- Guides a paste hose where it leaves the top of a small moving platform, which travels up to 75 mm each way from the middle and drags the hose along.
- Datum: the nozzle's axis and the platform's flat top.
- The platform is 4 mm thick there and has a 13.6 mm hole. Raised bosses begin 28 mm from the axis.
- Three M2 x 10 cap screws on a 24 mm circle, at 30, 150 and 270°, go through collar and platform into inserts directly below, which are 4 mm deep. Their heads are 3.8 mm across.
- Hose: 11 mm outside, soft polyurethane. Its crimped end, 13 mm across, is pulled up through the collar for washing.
- Load: the platform's share of the filled hose, 0.05 kg, and its sideways pull.
- Splashed with cement. Two a year, as light as possible.

The hose bends sharply just above the platform, and the edge of a plain hole could chafe it. So the collar ends in a bell mouth: its inner edge is rounded to 1.8 mm. The bore is 13.6 mm like the platform's, which lets the 13 mm crimped end through.

The screws fix the flange's thickness. Of their 10 mm, the platform takes 4 and the inserts 4, so 2 mm is left. The flange is 32 mm across and stays well inside the bosses.

A hub, 19 mm across, lifts the mouth to 5.5 mm. It is as wide as the screw heads allow, with 0.6 mm between them. Three ribs, 2 mm thick, brace the hub against the hose's pull and stand midway between the screws, where a key doesn't need to go.

Ribs and mouth come out of a nylon powder print as drawn. PA12 is light and takes the splashes; how the hose wears on it is to be tested.

The part in CadQuery (millimetres):

```python
"""Hose collar."""

import math
import cadquery as cq

M2_CLEAR = 2.4
FERRULE_WAY = 13.6
LIMB_ANGLES = (210, 330, 90)
FLANGE_D, FLANGE_PCD, FLANGE_ANGLES = 32, 24, (30, 150, 270)
HOSE_COLLAR_T, HOSE_COLLAR_HUB, HOSE_COLLAR_H, HOSE_COLLAR_RIB, HOSE_COLLAR_BELL = 2, 19, 5.5, 2, 1.8


def polar(radius, angle):
    return radius * math.cos(math.radians(angle)), radius * math.sin(math.radians(angle))


FLANGE_HOLES = [polar(FLANGE_PCD / 2, angle) for angle in FLANGE_ANGLES]

collar = (
    cq.Workplane("XY")
    .circle(FLANGE_D / 2)
    .pushPoints(FLANGE_HOLES)
    .circle(M2_CLEAR / 2)
    .extrude(HOSE_COLLAR_T)
    .faces(">Z")
    .workplane(origin=(0, 0, 0))
    .circle(HOSE_COLLAR_HUB / 2)
    .extrude(HOSE_COLLAR_H - HOSE_COLLAR_T)
)

rib = (
    cq.Workplane("XZ")
    .polyline([
        (0, HOSE_COLLAR_T),
        (FLANGE_D / 2 - 1, HOSE_COLLAR_T),
        (HOSE_COLLAR_HUB / 2, HOSE_COLLAR_H),
        (0, HOSE_COLLAR_H),
    ])
    .close()
    .extrude(HOSE_COLLAR_RIB / 2, both=True)
)
for angle in LIMB_ANGLES:
    collar = collar.union(rib.rotate((0, 0, 0), (0, 0, 1), angle))

collar = (
    collar.faces(">Z")
    .workplane(origin=(0, 0, 0))
    .hole(FERRULE_WAY)
    .faces(">Z")
    .edges(cq.selectors.RadiusNthSelector(0))
    .fillet(HOSE_COLLAR_BELL)  # the hose bends over this bell mouth
)

result = collar
```
